- Job: close the underside of a stair-climbing robot and carry its equipment. Datum: x from the centre plane, y forward from mid-length, z from the ground.
- It is welded between side walls at x ±180.
- Gearmotors at y ±262.5 are up to 80 mm square and reach down to z 110; a 10 mm filter mat lies under each pair.
- Between the motors, on sagging tyres, the edge of a 160 mm step reaches z 126 and that of a 180 mm step z 139. A 4 mm skid goes underneath, on M4 at (±164, ±195), (±140, -70), (±140, 55).
- End covers: M4 at (±150, ±289).
- On top: tray stand-offs (±122, -206 and -2); 5.9 kg battery on M5 studs (±164, 153); 60 mm fan centred at (-12, -90) on a 50 mm square of M4 studs, drawing air from below.
- A hand key reaches an actuator from below at (-45, 57).
- That actuator stands on a bar, 12 mm thick and 40 mm high, welded across the top at y 73 to 85 and to both walls. It pushes forward and down, at 44° to the floor, with up to 5 kN.
- Splash water must drain. Quantity: 50 a year.

The motors need a low floor and the stair edges need a high one, so the section is a top hat. The crown's underside is at z 156. With the 4 mm skid below it, 13 mm remains above the edge of a 180 mm step, and 26 mm above that of a 160 mm one. The brims drop to z 95 under the motors, where a 10 mm mat still fits beneath them.

It is one 2 mm sheet of 5052, laser-cut and bent four times, then welded along the walls. The upright legs stiffen it across the body, so 2 mm is enough for the battery. The actuator's bar takes the downward part of the thrust to the walls. The forward part, 3.6 kN, runs through the crown into about 430 mm of weld on each wall, at about 2 MPa.

Air enters through five slots of 40 x 6 mm under the fan, about 1,160 mm². It leaves through ten such slots in each brim, four times that area in all. As the brims are the lowest places, water drains through the same slots. The hand key has its own slot of 26 x 10 mm. Studs, stand-offs and clinch nuts are pressed into plain holes, since 2 mm is too thin for a good thread.

The part in build123d (millimetres):

```python
"""Floor. A top hat, welded between the tub's sides: its crown is the belly, its brims lie under the motors."""

from build123d import *

CUT = Mode.SUBTRACT
SIDES = (1, -1)  # right, left
CLINCH_D = 5.4
WHEELBASE = 525
AXLE_Y = WHEELBASE / 2
SHEET = 3
TUB_X = 183
TUB_Z = 95
TROUGH_Y = 298
BELLY_Z = 152
SKID = (358, 424, 4)
FLOOR_T = 2
FLOOR_Y = 218
ARCH_Z = BELLY_Z + SKID[2]
WALL_X = TUB_X - SHEET
FLOOR_Z = ARCH_Z + FLOOR_T
STANDOFF_D = 7.1
SKID_SCREWS = [(s * x, y) for s in SIDES for x, y in ((164, -195), (140, -70), (140, 55), (164, 195))]
FAN_AT = (-12, -90)
FAN_STUDS = (50, 50)
VENT = (40, 6)
VENT_PITCH = 10
CRANK_SLOT, CRANK_AT = (26, 10), (-45, 57)
TRAY_Y = -104
TRAY_SCREWS = [(x, TRAY_Y + y) for x in (-122, 122) for y in (-102, 102)]
BATTERY_Y = 153
STUD_X = 164
CHIN_SCREW = (150, 289)


def grid(size, about=(0, 0)):
    return [(about[0] + i * size[0] / 2, about[1] + j * size[1] / 2) for i in SIDES for j in SIDES]


def both_sides(half):
    return half + [(-u, v) for u, v in reversed(half)]


def bent(plane, middle, thick, radius):
    """The section of a bent sheet, from the corners of its middle line."""
    with BuildSketch(plane) as sketch:
        with BuildLine():
            FilletPolyline(*middle, radius=radius + thick / 2)
        trace(line_width=thick)
    return sketch.sketch


CHIN_SCREWS = grid((2 * CHIN_SCREW[0], 2 * CHIN_SCREW[1]))


def belly_openings():
    """The fan's inlet, and the way for a hexagon key to the actuator's hand drive."""
    with BuildSketch() as sketch:
        with Locations(FAN_AT):
            with GridLocations(VENT_PITCH, 0, 5, 1):
                SlotOverall(*VENT, rotation=90)
        with Locations(CRANK_AT):
            SlotOverall(*CRANK_SLOT, rotation=90)
    return sketch.sketch


half = FLOOR_T / 2
middle = [(-TROUGH_Y, TUB_Z + half), (half - FLOOR_Y, TUB_Z + half), (half - FLOOR_Y, ARCH_Z + half)]
with BuildPart() as floor:
    extrude(bent(Plane.YZ, both_sides(middle), FLOOR_T, FLOOR_T), WALL_X, both=True)
    with BuildSketch():
        for points, d in ((SKID_SCREWS + CHIN_SCREWS, CLINCH_D), (TRAY_SCREWS, STANDOFF_D), (grid(FAN_STUDS, FAN_AT), 4), ([(s * STUD_X, BATTERY_Y) for s in SIDES], 5)):
            with Locations(*points):
                Circle(d / 2)
        add(belly_openings())
        with Locations((0, -AXLE_Y), (0, AXLE_Y)):  # the fan's air leaves, and water drains, under the motors
            with GridLocations(2 * VENT_PITCH, 0, 10, 1):
                SlotOverall(*VENT, rotation=90)
    extrude(amount=FLOOR_Z, mode=CUT)

result = floor.part
```
